Carries a propeller through the stern of a pool toy. Distances in mm from the shaft's inner end.
- 0 to 6.2: plastic drive gear with a 1.55 mm bore, pushed on from inside after the shaft is in.
- 7.6 to 9.1: lip seal for a 2 mm shaft, fitted beforehand; its lip, 1.8 mm wide when free, must not be scratched.
- 9.2 to 43.2: greased tube, bore 2.2 mm.
- 43.5 to 51.5: plastic propeller with a 1.95 mm bore, which ends blind at 49.5.
- The shaft goes in from astern.
- 5,000 rpm, with 8.2 mN·m if the motor stalls.
- Chlorinated or salt water; 100,000 a year.

Gear and propeller are soft and have plain bores, so the shaft needs a knurl at each end to drive them. A knurl on the full 2 mm at the inner end would be dragged through the seal. That end is therefore stepped down to 1.6 mm for the gear's 6.2 mm, and its knurl passes the lip untouched. For this the 1.6 mm must be the size over the crests, so the neck is brought to 1.55 mm before it is knurled. That leaves 0.1 mm all round in the free lip, which is not enough by itself. When the tip reaches the lip, about 27 mm of the full 2 mm is in the tube; if it lies aslant there, the tip strays by 0.1 + 0.2 × 6.7 / 27 = 0.15 mm. So the neck must go in under a smooth steel cap with a rounded nose, 2 mm outside and 1.65 mm inside, which is drawn off inside before the gear is pushed on. A short cone leads back to 2 mm by 6.7 mm, ahead of the seal. The outer knurl never reaches it.

The neck is the weakest section: 8.2 N·mm on the 1.5 mm between the roots of its knurl gives about 12 MPa in shear, so strength is no issue.

Stainless 304 is taken for the water. The pin is cropped from wire, stepped down and pointed, then knurled, which wastes almost no metal. Small chamfers at both ends ease it into the tube and the bores.

The model, in OpenSCAD:

```openscad
// Propeller shaft. The knurls under the gear and the propeller are not drawn; the neck's diameter is that over its knurl.

$fn = 96;

SHAFT_D = 2;
PROP_GEAR_H = 6.2;
PROP_SHAFT_L = 49.5;
PROP_NECK = 1.6;

// The profile of a pin that is stepped down at its foot.
function necked(d, length, neck_d, neck, lead) = [
    [0, 0],
    [neck_d / 2 - lead, 0],
    [neck_d / 2, lead],
    [neck_d / 2, neck],
    [d / 2, neck + 0.5],
    [d / 2, length - lead],
    [d / 2 - lead, length],
    [0, length]
];

PROP_SHAFT = necked(SHAFT_D, PROP_SHAFT_L, PROP_NECK, PROP_GEAR_H, 0.2);

rotate_extrude()
    polygon(PROP_SHAFT);
```
